- Gives a toy robot's red ABS head its silver face: eyes, nose, cheeks and snout.
- Sits on a flat, upright wall of the head, 1.3 mm thick, which is the datum. Sizes are sideways from the centre line and up from the neck's deck.
- That wall has two holes of 2.7 mm, 8 mm to each side at height 25. Behind it the head is hollow.
- A brow closes the seat above. Its edge runs through (0, 35.4), (6, 37.6), (15, 39) and (22, 35.5), with 0.15 mm to spare. The flat wall ends below at height 7.2. On each side its edge runs from (5.7, 7.2) out to (16, 21.4), up to (16, 27), and from there outward again, to 19 mm under the brow.
- Must stay on through falls of 0.9 m and a child's fingernails; no small part may come free.
- Paint is ruled out by cost.
- 100,000 a year.

With no paint allowed, the silver has to be in the plastic, so the face is its own moulding in silver ABS. ABS also bonds to an ABS head with solvent, which leaves no clip to break.

Two 2.6 mm pegs place it. They reach 2.1 mm back, through the 1.3 mm wall, and have chamfered tips.

The front is a few flat facets that fall away to the sides from a middle ridge. It is hollow behind, with 1.6 mm at the face and 1.2 mm at the sides, to keep thick spots from sinking and dulling the silver. Over a plain hollow the cheeks would be 2.4 mm thick, the snout 2.7 and the nose 3.0, and solid pegs would meet the face 2.9 mm across. So the hollow rises 0.8 mm behind the cheeks, 1.1 behind the snout and 1.2 behind the nose, 0.9 mm inside their outlines, which leaves them 1.6 to 1.8 mm thick, and down to about 1 mm where they leave the face. Each peg has a core from its tip up to the back of the face, which narrows from 1.4 mm to 1.2. The strips beside the nose, 2.0 mm thick, and the rims of the eyes, 2.5 mm but less than 1 mm wide, stay solid. Its outline follows the brow, and the sides lean inward by 1° toward the front to leave the mould. A fuller face, 1 mm further out at the lower cheeks and 0.8 mm longer at the chin, would overhang the flat wall by up to 0.8 and 0.6 mm, where a fingernail can get behind it. So the outline stays at least 0.1 mm inside the wall's edge, and the pegs let it shift by only 0.05: the whole rim lies on the wall and is bonded. The raised cheeks end 0.5 mm inside the outline, which leaves the side walls their thickness.

Features must read without colour, so they rely on depth. The eyes are sunk 0.6 mm inside rims 0.9 mm proud, the nose stands out 1.4 mm, and the cheeks and snout 0.8 and 1.1. The sides of these features are up to 1.7 mm deep along the mould's pull, and have 1° of draft too, or they would scuff as they leave the mould.

The part in CadQuery (millimetres):

```python
"""Face mask. It faces -y: the wall that it sits on lies at y = -21, x = 0 is the centre line, and z = 0 the neck's deck."""

import cadquery as cq

WALL, SKIN = 1.5, 1.3  # the mask's face is 0.1 thicker than WALL; SKIN is the head's wall
DRAFT = 1.0
MASK_Y = -21  # the seat of the mask
MASK_OUTLINE = [(0, 35.4), (6, 37.6), (15, 39), (17.6, 33.8), (15.6, 27.6), (15.8, 24.6), (14.4, 19.6), (8.4, 13.8), (7, 9.2), (4.6, 7.4), (0, 7.4)]  # all on the head's flat wall
MASK_FACE = [  # three points on each facet of the left side
    ((0, -32, 42), (0, -31.2, 22), (7, -30.3, 42)),
    ((7, -30.3, 42), (7, -29.5, 22), (19, -23.3, 42)),
    ((7, -29.5, 22), (0, -28.4, 4), (10, -25.2, 4)),
]
MASK_PEG, PEG_D, PEG_CORE_D = (8, 25), 2.6, 1.4
EYE = [(7.4, 35.9), (14, 37.2), (15.8, 33.6), (14, 28.8), (8, 28.6), (6, 32)]
MASK_RELIEF = [  # outline (x, z) and height
    ([(2.4, 35), (5.6, 35), (5.4, 31), (6, 26.5), (4.4, 25), (2.4, 29)], 0.4),
    ([(7.6, 24.6), (15, 23.8), (14, 20.6), (9.4, 16.6), (7.6, 19)], 0.8),
    ([(0.6, 19.8), (4.2, 19.8), (6.2, 14.8), (3.8, 8.2), (0.6, 8.2)], 1.1),
]
NOSE = [(1.3, 34.6), (1.3, 27), (3.8, 21.2)]
RELIEF_WALL, NOSE_RISE = 0.9, 1.2  # the sides of cheeks, snout and nose round the hollow, and how far it rises behind the nose


def symmetric(half):
    """A closed outline from its half at +x."""
    return list(half) + [(-x, v) for x, v in reversed(half) if x]


def winding(points):
    """1 for a polygon that runs anticlockwise, else -1."""
    area = sum(p[0] * q[1] - p[1] * q[0] for p, q in zip(points, points[1:] + points[:1]))
    return 1 if area > 0 else -1


def inset(points, by):
    """A polygon with every side moved inward."""
    turn, out = winding(points), []
    for a, b, c in zip(points[-1:] + points[:-1], points, points[1:] + points[:1]):
        n, m = (cq.Vector(p[1] - q[1], q[0] - p[0], 0).normalized() * turn for p, q in ((a, b), (b, c)))
        corner = cq.Vector(b[0], b[1], 0) + (n + m) * (by / (1 + n.dot(m)))
        out.append((corner.x, corner.y))
    return out


def prism(points, y=MASK_Y - 1, depth=15, taper=DRAFT):
    """A polygon drawn forward from y, with draft."""
    return (
        cq.Workplane("XZ", origin=(0, y, 0))
        .polyline(points[::winding(points)])
        .close()
        .extrude(depth, taper=taper)
    )


def pair(shape):
    """A shape of the left side, and its mirror image."""
    return shape.mirror("YZ", union=True)


def turned(profile):
    """A profile of (radius, height) turned about the axis of the left peg, which points forward."""
    x, z = MASK_PEG
    plane = cq.Plane(origin=(x, MASK_Y, z), xDir=(1, 0, 0), normal=(0, 0, -1))
    return cq.Workplane(plane).polyline(profile).close().revolve(360, (0, 0, 0), (0, 1, 0))


def mask_outline(wall=0, y=MASK_Y):
    """The mask's outline, drawn forward from y."""
    return prism(inset(symmetric(MASK_OUTLINE), wall), y, 20)


def mask_face(wall=0):
    """All that lies behind the mask's facets, when they are moved back by wall."""
    face = cq.Workplane("XZ", origin=(0, MASK_Y + 4, 22)).rect(60, 60).extrude(40)
    for corners in MASK_FACE:
        a, b, c = (cq.Vector(*corner) for corner in corners)
        normal = (b - a).cross(c - a).normalized()
        behind = cq.Workplane(cq.Plane(origin=a - normal * wall, normal=normal)).rect(200, 200).extrude(-100)
        face = face.intersect(behind).intersect(behind.mirror("YZ"))
    return face


mask = mask_outline().intersect(mask_face())
for points, height in MASK_RELIEF:
    mask = mask.union(pair(prism(points)).intersect(mask_face(-height)))
mask = mask.union(prism(symmetric(NOSE)).intersect(mask_face(-1.4)))
mask = mask.union(pair(prism(inset(EYE, -1))).intersect(mask_face(-0.9)))
mask = mask.cut(pair(prism(EYE, taper=-DRAFT)).cut(mask_face(0.6)))

mask = mask.cut(mask_outline(1.2, MASK_Y + 1).intersect(mask_face(WALL + 0.1)))
for points, height in MASK_RELIEF[1:]:  # the hollow rises behind cheeks and snout, and then behind the nose
    mask = mask.cut(pair(prism(inset(points, RELIEF_WALL))).intersect(mask_face(WALL + 0.1 - height)))
mask = mask.cut(prism(inset(symmetric(NOSE), RELIEF_WALL)).intersect(mask_face(WALL + 0.1 - NOSE_RISE)))

peg = [(0, -SKIN - 0.8), (PEG_D / 2 - 0.3, -SKIN - 0.8), (PEG_D / 2, -SKIN - 0.3), (PEG_D / 2, 0.5), (PEG_D / 2 + 0.3, 12), (0, 12)]
mask = mask.union(pair(turned(peg)).intersect(mask_face(0.9)))
core = [(0, -SKIN - 1), (PEG_CORE_D / 2, -SKIN - 1), (PEG_CORE_D / 2 - 0.15, 12), (0, 12)]  # ends at the back of the face
mask = mask.cut(pair(turned(core)).intersect(mask_face(WALL + 0.1)))

result = mask
```
